This shield closes the motor end of a dry vane vacuum pump's chamber, carries the bearing that locates the rotor, and holds the fan housing. Heights in mm, outward from the cylinder's end face.
- Iron cylinder, 198 across: eight M8 on a 180 circle and two 6 mm dowels about 180 apart, whose spacing scatters. The rotor's 0.1 mm gap to the bore depends on them.
- Rotor: runs 0.1 from the face.
- Shaft seal: 40 × 52 × 7, at height 4.
- Greased steel ball bearing: 30 × 62 × 23.8, outer face at 37, held by a flat ring with three M6 on a 78 circle.
- Fan housing: seat at 44, bore 156, four M8 on a 178 circle. Cooling air from round the cylinder leaves through that bore.
- Loads: 1.2 kN radially at the bearing, 80 kPa vacuum.
- Up to 140 °C.
- 2,000 a year.

The bearing's position matters most here, since the rotor clears the bore by only 0.1 mm. One dowel enters a round hole. The other enters a slot of 7 × 6.02 mm that points at the first, so both locate the shield although their spacing scatters.

The shield is sand-cast iron, turned and drilled, with its running face ground. In aluminium, 100 K warmer, the seat would grow 62 × 0.000012 × 100 = 0.07 mm away from the steel bearing.

The seal sits between chamber and bearing, which keeps the grease out of the air. The bearing's seat is 23.6 mm deep, so the bearing stands 0.2 mm proud and the ring clamps it.

The plate is 14 mm thick, 12 under the screw heads. Four posts rise from it to 44 mm and leave 30 mm between plate and fan housing, where air passes over the bearing's hub. A 4 mm step on the posts centres the housing.

CAD program (FreeCAD, mm):

```python
"""Drive shield."""

import math

import FreeCAD as App
import Part
from FreeCAD import Vector

G1, G1_5, VALVE_THREAD = 33.25, 47.8, 52  # major diameters of ISO 228 G1 and G1 1/2, and of M52 x 1.5
PITCH = {4: 0.7, 5: 0.8, 6: 1, 8: 1.25, 12: 1.75, VALVE_THREAD: 1.5, G1: 2.309, G1_5: 2.309}
CORE = {4: 3.3, 5: 4.2, 6: 5, 8: 6.8, 12: 10.2, VALVE_THREAD: 50.4, G1: 30.75, G1_5: 45.25}
CLEAR = {5: 5.5, 6: 6.6, 8: 9}
SLIP = 0.02  # the slot is this much wider than its dowel
DRAFT = 1
SAND_STOCK = 3
FLANGE_D = 198
BOLT_R = 90
DOWEL_D = 6
DOWEL_SLOT = (7, DOWEL_D + SLIP)  # each shield's second hole is long toward the first; both dowels hold the sealing gap
SHIELD_T, SPOT_Z, SPOT_D, GRIP_D, GRIP_L, HUB_D, HUB_H, DRIVE_HUB_H = 14, 12, 14, 196, 6, 94, 29, 37
SEAL_IN = 40
SEAL_OUT = 52
SEAL_Z = 4
BEARING_OUT = 62
BEARING_W = 23.8
ROLLER_W = 16
CAP_SCREW_R = 39
POST_R, POST_W, POST_H, SPIGOT_D, SPIGOT_H = 89, 20, 44, 156, 4  # the spigot's bore is the fan's eye
NIP = 0.2  # the locating bearing stands proud of its hub, so that the ring clamps it


def slope(length, angle=DRAFT):
    return length * math.tan(math.radians(angle))


def ring(radius, count, start=0):
    angles = [math.radians(start + i * 360 / count) for i in range(count)]
    return [(radius * math.cos(a), radius * math.sin(a)) for a in angles]


def on(points, z=0):
    return [Vector(x, y, z) for x, y in points]


def rounded_rectangle(size, radius, z, at):
    x, y = size[0] / 2 - radius, size[1] / 2 - radius
    corners = []
    for i, (cx, cy) in enumerate([(x, y), (-x, y), (-x, -y), (x, -y)]):
        angles = [math.radians(90 * i + a) for a in (0, 45, 90)]
        corners.append([Vector(at[0] + cx + radius * math.cos(a), at[1] + cy + radius * math.sin(a), z) for a in angles])
    edges = []
    for i, corner in enumerate(corners):
        edges.append(Part.Arc(*corner).toShape())
        edges.append(Part.LineSegment(corner[2], corners[(i + 1) % 4][0]).toShape())
    return Part.Wire(edges)


def pad(size, radius, z0, z1, at=(0, 0), draft=DRAFT):
    """The outline at z0, narrowing toward z1."""
    inset = slope(z1 - z0, draft)
    low = rounded_rectangle(size, radius, z0, at)
    high = rounded_rectangle((size[0] - 2 * inset, size[1] - 2 * inset), radius - inset, z1, at)
    return Part.makeLoft([low, high], True, True)


def turned(*points):
    outline = [Vector(x, 0, z) for x, z in points]
    face = Part.Face(Part.makePolygon(outline + outline[:1]))
    return face.revolve(Vector(0, 0, 0), Vector(0, 0, 1), 360)


def tube(inside, outside, z0, z1):
    solid = Part.makeCylinder(outside / 2, z1 - z0, Vector(0, 0, z0))
    if inside:
        solid = solid.cut(Part.makeCylinder(inside / 2, z1 - z0, Vector(0, 0, z0)))
    return solid


def polar(solid, count, start):
    return [solid.rotated(Vector(0, 0, 0), Vector(0, 0, 1), start + i * 360 / count) for i in range(count)]


def bore(part, places, d, depth):
    tool = tube(0, d, -depth, 0)
    return part.cut([tool.translated(place) for place in places])


def drill(part, places, d, depth):
    tool = turned((0, -depth - slope(d / 2, 20)), (d / 2, -depth), (d / 2, 0), (0, 0))
    return part.cut([tool.translated(place) for place in places])


def tap(part, places, size, depth):
    part = drill(part, places, CORE[size], depth + 3 * PITCH[size])
    return bore(part, places, size, depth)


def slot(length, width, height, at):
    """A slot that is long in y."""
    x, y = at
    r, s = width / 2, (length - width) / 2
    a, b = Vector(x + r, y + s, 0), Vector(x - r, y + s, 0)
    c, d = Vector(x - r, y - s, 0), Vector(x + r, y - s, 0)
    outline = Part.Wire([
        Part.Arc(a, Vector(x, y + s + r, 0), b).toShape(),
        Part.LineSegment(b, c).toShape(),
        Part.Arc(c, Vector(x, y - s - r, 0), d).toShape(),
        Part.LineSegment(d, a).toShape(),
    ])
    return Part.Face(outline).extrude(Vector(0, 0, height))


SHIELD_SCREWS, DOWELS, JACK_HOLES = ring(BOLT_R, 8, 22.5), ring(BOLT_R, 2, 90), ring(BOLT_R, 2)
CAP_SCREWS = ring(CAP_SCREW_R, 3, 30)
POSTS = ring(POST_R, 4, 45)


def bearing_seat(drive):
    """The heights of a bearing's two faces over its shield's running face."""
    return (DRIVE_HUB_H - BEARING_W, DRIVE_HUB_H) if drive else (HUB_H - ROLLER_W, HUB_H)


def shield_casting(drive):
    rim, hub, top = FLANGE_D / 2, HUB_D / 2, bearing_seat(drive)[1] + SAND_STOCK
    casting = turned((0, -SAND_STOCK), (rim + 0.6, -SAND_STOCK), (rim, SHIELD_T), (hub + 0.6, SHIELD_T), (hub, top),
                     (SEAL_OUT / 2 - 2, top), (SEAL_OUT / 2 - 4, SHIELD_T - 4), (0, SHIELD_T - 4))
    edges = [e for e in casting.Edges if isinstance(e.Curve, Part.Circle) and abs(e.CenterOfMass.z - SHIELD_T) < 1e-4]
    casting = casting.makeFillet(3, edges)
    if drive:  # posts hold the fan housing off, so that air passes over the bearing
        post = pad((POST_W + 8, POST_W), 8, SHIELD_T - 1, POST_H + SPIGOT_H + 2, (POST_R - 4.5, 0), 2)
        casting = casting.fuse(polar(post, 4, 45)).removeSplitter()
    rib = pad((rim - hub - 6, 9), 3, SHIELD_T - 1, SHIELD_T + 9, ((rim + hub) / 2 - 8, 0), 3)
    return casting.fuse(polar(rib, 4, 45)).removeSplitter()


drive = True

web, top = bearing_seat(drive)
part = shield_casting(drive)
part = part.cut(tube(0, FLANGE_D + 4, -2 * SAND_STOCK, 0))
part = part.cut(tube(GRIP_D, FLANGE_D + 4, 0, GRIP_L))
part = part.cut(tube(0, HUB_D + 4, top - NIP * drive, POST_H))
for d, floor in ((SEAL_IN + 1, 0), (SEAL_OUT, SEAL_Z), (BEARING_OUT, web)):
    part = part.cut(tube(0, d, floor, top))
part = bore(part, on(SHIELD_SCREWS, SHIELD_T), CLEAR[8], SHIELD_T)
part = bore(part, on(SHIELD_SCREWS, SHIELD_T), SPOT_D, SHIELD_T - SPOT_Z)
part = bore(part, on(DOWELS[:1], SHIELD_T), DOWEL_D, SHIELD_T)
part = part.cut(slot(*DOWEL_SLOT, SHIELD_T, DOWELS[1]))
part = tap(part, on(CAP_SCREWS, top), 6, 14)
if drive:
    part = part.cut(tube(SPIGOT_D, FLANGE_D, POST_H, 2 * POST_H))
    part = part.cut(tube(0, FLANGE_D + 4, POST_H + SPIGOT_H, 2 * POST_H))
    part = tap(part, on(POSTS, POST_H), 8, 18)
else:
    part = bore(part, on(JACK_HOLES, SHIELD_T), 8, SHIELD_T)

result = part.removeSplitter()
Part.show(result)
```
